- Ties the moving end of a cable chain to a sliding carriage.
- Datum: rear face of the carriage's leg (y = 0, rearward), top of the chain (z = 0, up), and a centre line for x; all in mm.
- The leg spans x = -28 to -6. Two M3 x 30 screws come through it from the front at x = -23 and -11, z = 12, and end just behind it.
- The chain's end hangs below z = 0, from x = 6 to 28 and y = 4 to 20. Two M3 x 8 screws come up through it at x = 14.5 and 23, y = 12.
- The carriage's body starts at z = 19; wires run behind y = 23.
- Load: a light chain with four leads, under 5 N, reversing with every move.
- Needed: 300 a year.

The chain hangs beside the leg, so the piece has to join an upright face to a level one some 35 mm to the side. A single bend in sheet does this. I take 5052-H32, which bends without cracking, in 2 mm, laser cut and anodised.

The angle is 56 mm long, from the leg's outer edge to the end of the chain piece. Its upright leg is 18 mm high and stays 1 mm below the carriage's body. Its shelf is 20 mm deep and covers the chain's full width without reaching the wires.

Both pairs of screws arrive from the far side, where no spanner can hold a nut. Each of the four holes is therefore 4.2 mm, for a pressed-in M3 clinch nut. That also gives a longer thread, where 2 mm of aluminium would hold only four turns. The load is far below what the sheet can carry.

CAD program (FreeCAD, mm):

```python
"""Chain bracket."""

import math
import FreeCAD as App
import Part
from FreeCAD import Vector

FOOT_H = 17
THIN, SHEET, BEND_R = 1, 2, 2  # a plate under the machine's base, this bracket's sheet, and its inner bend radius
BASE_H = 30
BASE_Z = FOOT_H + THIN
DECK_Z = BASE_Z + BASE_H
RISER_H = 52
FLOOR_Z = DECK_Z + RISER_H
ARM_Z = 235
AXIS_Y = 165
CARRIAGE_LOW = -28
LEG_X = -17
LEG_W = 22
LEG_T = 30
LEG_LEFT = LEG_X - LEG_W / 2
CARRIAGE_Y = AXIS_Y - LEG_T / 2
BRACKET_Z = -35
BRACKET_PITCH = 12
CHAIN_W = 16
CHAIN_H = 10
CHAIN_R = 38
CHAIN_Y = 192
CHAIN_MOVING = 6
CHAIN_END = 22
CHAIN_HOLES = (8.5, 17)
CHAIN_LOW = FLOOR_Z + SHEET + CHAIN_H / 2
CHAIN_HIGH = CHAIN_LOW + 2 * CHAIN_R
CLINCH_HOLE = 4.2
DOWN = Vector(0, 0, -1)
RIGHT = Vector(1, 0, 0)
FRONT = Vector(0, -1, 0)


def pair(x, y):
    return [(-x, y), (x, y)]


def seat(at, way, d, depth):
    """A flat-bottomed bore to cut, its mouth facing that way."""
    return Part.makeCylinder(d / 2, depth, Vector(*at), -way)


def angle_section(a, b, t, r):
    """A bent angle: its outer corner at the origin, legs a along y and b along z."""
    c = r + t  # both bends share this centre

    def bend(radius):
        m = c - radius * math.sqrt(0.5)
        return Vector(0, c, c - radius), Vector(0, m, m), Vector(0, c - radius, c)

    leg_a = Part.makePolygon([Vector(0, c, 0), Vector(0, a, 0), Vector(0, a, t), Vector(0, c, t)])
    leg_b = Part.makePolygon([Vector(0, t, c), Vector(0, t, b), Vector(0, 0, b), Vector(0, 0, c)])
    inner = Part.Arc(*bend(r)).toShape()
    outer = Part.Arc(*reversed(bend(r + t))).toShape()
    return Part.Face(Part.Wire(leg_a.Edges + [inner] + leg_b.Edges + [outer]))


BRACKET_SCREWS = [(LEG_X + x, z) for x, z in pair(BRACKET_PITCH / 2, BRACKET_Z)]
SHELF_Z = CHAIN_HIGH + CHAIN_H / 2
SHELF_D, SHELF_H, SHELF_SPAN = CHAIN_Y + CHAIN_W / 2 - CARRIAGE_Y - LEG_T, ARM_Z + CARRIAGE_LOW - 1 - SHELF_Z, (LEG_LEFT, CHAIN_MOVING + CHAIN_END)
SHELF_HOLES = [(CHAIN_MOVING + x, CHAIN_Y - CARRIAGE_Y - LEG_T) for x in CHAIN_HOLES]
SHELF_NUTS = [(x, ARM_Z + z - SHELF_Z) for x, z in BRACKET_SCREWS]

section = angle_section(SHELF_D, SHELF_H, SHEET, BEND_R).translated(RIGHT * SHELF_SPAN[0])
bracket = section.extrude(RIGHT * (SHELF_SPAN[1] - SHELF_SPAN[0]))
for x, y in SHELF_HOLES:
    bracket = bracket.cut(seat((x, y, 0), DOWN, CLINCH_HOLE, SHEET))
for x, z in SHELF_NUTS:
    bracket = bracket.cut(seat((x, 0, z), FRONT, CLINCH_HOLE, SHEET))

result = bracket
Part.show(result)
```
